Torque has to get from a hollow-shaft gearbox into a cart's hollow wheel axle, 2,100 N m rated and 4,200 peak at 12.7 rpm; 80 shafts a year. Along the axis, from the wheel's middle, the axle's 60 bore runs from -70 to 148 and the gearbox's 60 H7 sleeve from 247 to 487. Both have keyways for 18 x 11 keys. The wheel's press fit, which ends at 62.5, closes the axle's bore by about 0.05. A 70 mm washer with an M20 bolt at each end draws axle, spacer and sleeve together, and the outer one must bear on the sleeve. The gearbox and motor also hang on the shaft, with 1.6 kN at 367 and up to 14 kN of torque reaction at 222. Our lathe takes 300 between centres.

From -70 to 485 the shaft is 555 long, too much for the lathe. So it is sawn from quenched and tempered 42CrMo4 bright bar, then milled, tapped and ground. It stops 2 short of the sleeve's end, so that the outer washer pulls on the sleeve.

It is ground to 59.95 for an easy slide into sleeve and axle. Up to 82 it is 59.9, because the wheel's press fit has closed the bore there, and a short taper joins the two sizes.

At 4,200 N m, with the 7 mm keyway taken off the diameter, torsion is about 144 MPa. Where the shaft leaves the axle, the hanging drive bends it with 1.4 kN m, or 66 MPa. Each key is 200 long, centred at 39 and 367. It carries 140 kN on 182 x 4 of flank: 192 MPa at peak, half of that at rated torque. Both ends are tapped M20, 46 deep.

The part in CadQuery (millimetres):

```python
"""Drive shaft."""

import cadquery as cq

BEARING_W = 46
BEARING_IN = 84
BEARING_OUT = BEARING_IN + BEARING_W
NUT_T = 18
AXLE_END = BEARING_OUT + NUT_T
SHAFT_D = 60
SHAFT_PLAY = 0.05
SHAFT_IN = 70
SHAFT_EASE = 0.05  # the drive shaft is this much thinner under the wheel, whose press fit closes the axle's bore
SHAFT_KEY = (18, 11, 200, 7, 4.4)
ARM_IN = 232
ARM_T = 20
REDUCER_W = 230
SLEEVE_W = 240
DRIVE_MID = ARM_IN + ARM_T + REDUCER_W / 2
SLEEVE_OUT = DRIVE_MID + SLEEVE_W / 2
SHAFT_OUT = SLEEVE_OUT - 2
SHAFT_KEYS = ((AXLE_END - SHAFT_IN) / 2, DRIVE_MID)
END_THREAD = 46


def shaft_keyway(key, shaft, middle):
    """The round-ended pocket for a key, on the +x side of a shaft along z."""
    plane = cq.Plane(origin=(shaft / 2 - key[3], 0, middle), xDir=(0, 0, 1), normal=(1, 0, 0))
    return cq.Workplane(plane).slot2D(key[2], key[0]).extrude(key[1])


END_DRILL = END_THREAD + 8
SHAFT_R, EASED_R, SHAFT_EDGE, SHAFT_LEAD = (SHAFT_D - SHAFT_PLAY) / 2, (SHAFT_D - SHAFT_PLAY - SHAFT_EASE) / 2, 0.4, 2
SHAFT_OUTLINE = [(EASED_R - SHAFT_EDGE, -SHAFT_IN), (EASED_R, SHAFT_EDGE - SHAFT_IN), (EASED_R, BEARING_IN - SHAFT_LEAD), (SHAFT_R, BEARING_IN),
                 (SHAFT_R, SHAFT_OUT - SHAFT_EDGE), (SHAFT_R - SHAFT_EDGE, SHAFT_OUT)]

shaft = (
    cq.Workplane("XZ")
    .polyline([(0, -SHAFT_IN), *SHAFT_OUTLINE, (0, SHAFT_OUT)])
    .close()
    .revolve(360, (0, 0, 0), (0, 1, 0))
)
for middle in SHAFT_KEYS:
    shaft = shaft.cut(shaft_keyway(SHAFT_KEY, SHAFT_D, middle))
for end, way in ((-SHAFT_IN, 1), (SHAFT_OUT, -1)):  # M20 in each end
    face = cq.Workplane("XY", origin=(0, 0, end))
    shaft = shaft.cut(face.circle(10).extrude(way * END_THREAD))
    shaft = shaft.cut(face.circle(8.75).extrude(way * END_DRILL))

result = shaft
```
